- Takes a toothed belt's drive onto a hollow shaft, 1:1 from a 44-tooth motor pulley: 5M belt, 12 mm wide, 6 N m peak, 3,000 rpm.
- Datum: the belt's middle plane, with the shaft running forward.
- Shaft: steel tube, ground to 49.96 mm, ending in the datum plane. It has holes for two opposite Ø4 × 8 pins, 13 mm forward.
- An inner shaft's bearing, Ø47 × 9, must be held directly behind the tube's end.
- The front end bears on the inner ring of the tube's own bearing, 18 mm forward; that ring's land is Ø57.
- Two separate belt rims, 62 mm bore, Ø75 and 2 mm thick, go one each side of the belt.
- Another pulley begins 11 mm behind the datum.
- Dry, closed case. 300 a year.

This piece is a pulley and a bearing housing at once. Steel suits both jobs: it expands with the steel tube and the bearing, so the press fit and the bonded seat keep their grip when warm. A free-cutting grade turns quickly.

The bore has two sizes meeting in the belt plane: 49.90 mm forward, 0.06 mm tight on the tube, and 47.03 mm behind, for the bearing with retaining compound. The tube stops against the step between them. The belt's pull, 6 N m / 35 mm = 171 N plus its pre-tension, acts only 18 mm behind the tube's own bearing.

The 44 grooves are milled straight through a 14 mm face, 2 mm wider than the belt. That works because the rims are separate. Their seats, at 62.09 mm, lie below the 64.5 mm groove roots, so the cutter runs out freely and each rim gets a shoulder.

In front, a 61 mm boss gives the pins 5.5 mm of wall. It steps down to 56 mm to touch only the inner ring.

CAD program (FreeCAD, mm):

```python
"""A4 pulley."""

import math

import FreeCAD as App
import Part
from FreeCAD import Vector

BEARINGS = {"6906": (30, 47, 9)}  # ISO 15
SLIP = 0.04  # a pilot is so much under its nominal size
BONDED = 0.03  # the gap for retaining compound
EDGE = 0.3
X, Y, Z = Vector(1, 0, 0), Vector(0, 1, 0), Vector(0, 0, 1)


def polar(r, angle):
    return r * math.cos(math.radians(angle)), r * math.sin(math.radians(angle))


PULLEY_TEETH = 44
A4_SHAFT = (50, 46.2, -196)  # diameter, bore, from
PULLEY_D, GROOVE_DEPTH, GROOVE_ROOT, GROOVE_TIP, GROOVE_FLARE = 68.9, 2.2, 1.6, 0.48, 6  # ISO 13050, 5M: outside diameter; a groove's depth, radii and flank angle
PULLEY_HUB, PULLEY_FACE, RIM_THICK, RIM_TIGHT = 62, 14, 2, 0.09
PULLEY_ENDS, PULLEY_TIGHT = (-PULLEY_FACE / 2 - RIM_THICK, 18), 0.06  # pressed to a shoulder, each holds over 90 N m; the motors give 6
PULLEY_PIN, PULLEY_PINS_AT, PULLEY_BOSS = (4, 8), 13, 5.5
A4_BELT_AT = -196

d = A4_SHAFT[0]
shoulder = A4_SHAFT[2] - A4_BELT_AT
# (diameter, from, to) of each step
PULLEY_BORES = [
    (BEARINGS["6906"][1] + BONDED, PULLEY_ENDS[0], shoulder),
    (d - SLIP - PULLEY_TIGHT, shoulder, PULLEY_ENDS[1]),
]
PULLEY_STEPS = [
    (PULLEY_HUB + RIM_TIGHT, PULLEY_ENDS[0], -PULLEY_FACE / 2),
    (PULLEY_D, -PULLEY_FACE / 2, PULLEY_FACE / 2),
    (PULLEY_HUB + RIM_TIGHT, PULLEY_FACE / 2, -PULLEY_ENDS[0]),
    (d + 2 * PULLEY_BOSS, -PULLEY_ENDS[0], 17),
    (d + 6, 17, PULLEY_ENDS[1]),
]


def turned(profile):
    """Revolves a half section of (radius, z) about z."""
    points = [Vector(r, 0, z) for r, z in profile]
    return Part.Face(Part.makePolygon(points + points[:1])).revolve(Vector(), Z, 360)


def contour(steps, edge, side=1):
    """(radius, z) along stepped diameters, with every outer corner broken. side: 1 outside, -1 in a bore."""
    points = []
    for k, (d, z0, z1) in enumerate(steps):
        r = d / 2
        points += [(r - side * edge, z0), (r, z0 + edge)] if k == 0 or side * (d - steps[k - 1][0]) > 0 else [(r, z0)]
        points += [(r, z1 - edge), (r - side * edge, z1)] if k == len(steps) - 1 or side * (d - steps[k + 1][0]) > 0 else [(r, z1)]
    return points


def flipped(p):
    return Vector(p.x, -p.y, p.z)


def belt_grooves(z0, z1):
    along, across = Vector(*polar(1, GROOVE_FLARE)), Vector(*polar(1, GROOVE_FLARE + 90))
    # the centres of a groove's root and tip, and its corners from the root out
    root = X * (PULLEY_D / 2 - GROOVE_DEPTH + GROOVE_ROOT)
    aside = root.dot(across) + GROOVE_ROOT + GROOVE_TIP
    tip = across * aside + along * math.sqrt((PULLEY_D / 2 - GROOVE_TIP) ** 2 - aside**2)
    low = root + across * GROOVE_ROOT
    high = tip - across * GROOVE_TIP
    land = tip * (1 + GROOVE_TIP / tip.Length)
    bend = tip + (high + land - tip * 2).normalize() * GROOVE_TIP

    edges = [
        Part.Arc(flipped(low), root - X * GROOVE_ROOT, low).toShape(),
        Part.LineSegment(low, high).toShape(),
        Part.Arc(high, bend, land).toShape(),
        *Part.makePolygon([land, land + X, flipped(land + X), flipped(land)]).Edges,
        Part.Arc(flipped(land), flipped(bend), flipped(high)).toShape(),
        Part.LineSegment(flipped(high), flipped(low)).toShape(),
    ]
    groove = Part.Face(Part.Wire(edges)).extrude(Z * (z1 - z0))
    groove.translate(Z * z0)
    return [groove.rotated(Vector(), Z, k * 360 / PULLEY_TEETH) for k in range(PULLEY_TEETH)]


def pin_holes():
    """Radial holes through the boss, into the bore."""
    r, depth = d / 2 + PULLEY_BOSS, PULLEY_BOSS + 1
    return [
        Part.makeCylinder(PULLEY_PIN[0] / 2, depth + 1, Vector(side * (r - depth), 0, PULLEY_PINS_AT), X * side)
        for side in (1, -1)
    ]


part = turned(contour(PULLEY_STEPS, EDGE) + contour(PULLEY_BORES, EDGE, -1)[::-1])
part = part.cut(belt_grooves(-PULLEY_FACE / 2, PULLEY_FACE / 2))
part = part.cut(pin_holes())

result = part
Part.show(result)
```
